When one pole of our 415 V breaker trips, its latch must take the next pole's latch along. Design the link between the two; we use 400,000 a year.

Both latches turn about one axis, and the link swings with the left one through 34° on a 9 mm radius. Measure to the right from the left pole's middle plane. The left latch has a hexagonal blind hole, 1.96 mm across flats, from -1 to 3.4 mm. The poles' walls stand from 7.25 to 10.25 mm and have arc slots 2.6 mm wide. The right latch has an arc slot 2.4 mm wide from 12.3 to 14.9 mm, and solid material beyond. The falling mechanism can push with about 6 N. The two latches belong to different phases. Assembly is by hand.

A metal pin would be stronger, but it would bridge two phases. I use a plain rod of PBT-GF30 V0, injection moulded, which insulates and hardly changes size with damp.

At 2 mm across it is gripped by the hexagonal hole, has 0.3 mm to spare on either side in the walls and 0.2 mm in the right latch's slot. Its length of 15.7 mm takes it from the bottom of the hole to 14.7 mm: that is 2.4 mm into the right latch and 0.2 mm short of the solid part.

The rod is a cantilever from the mouth of the hole. With 6 N in the middle of its engagement, 10.1 mm out, it sees 6 × 10.1 / 0.785 = 77 MPa, which glass-filled PBT can carry.

The gate sits in a flat 0.3 mm deep, so its stub can't rub in the slots. The flat is at mid-length and both ends have 0.3 mm chamfers, so the rod goes in either way round.

The model, in CadQuery:

```python
"""Coupler. x runs to the right from the rod's left end, which sits 1 mm to the left of the left pole's middle plane."""

import cadquery as cq

COUPLER_D = 2
COUPLER_L = 15.7
GATE_FLAT = (1.6, 0.3)  # long, deep: sinks the gate's vestige

coupler = cq.Workplane("YZ").circle(COUPLER_D / 2).extrude(COUPLER_L).faces("<X or >X").chamfer(0.3)

# midway, so that it goes in either way round
gate_flat = cq.Workplane(origin=(COUPLER_L / 2, COUPLER_D / 2, 0)).box(GATE_FLAT[0], 2 * GATE_FLAT[1], COUPLER_D)

result = coupler.cut(gate_flat)
```
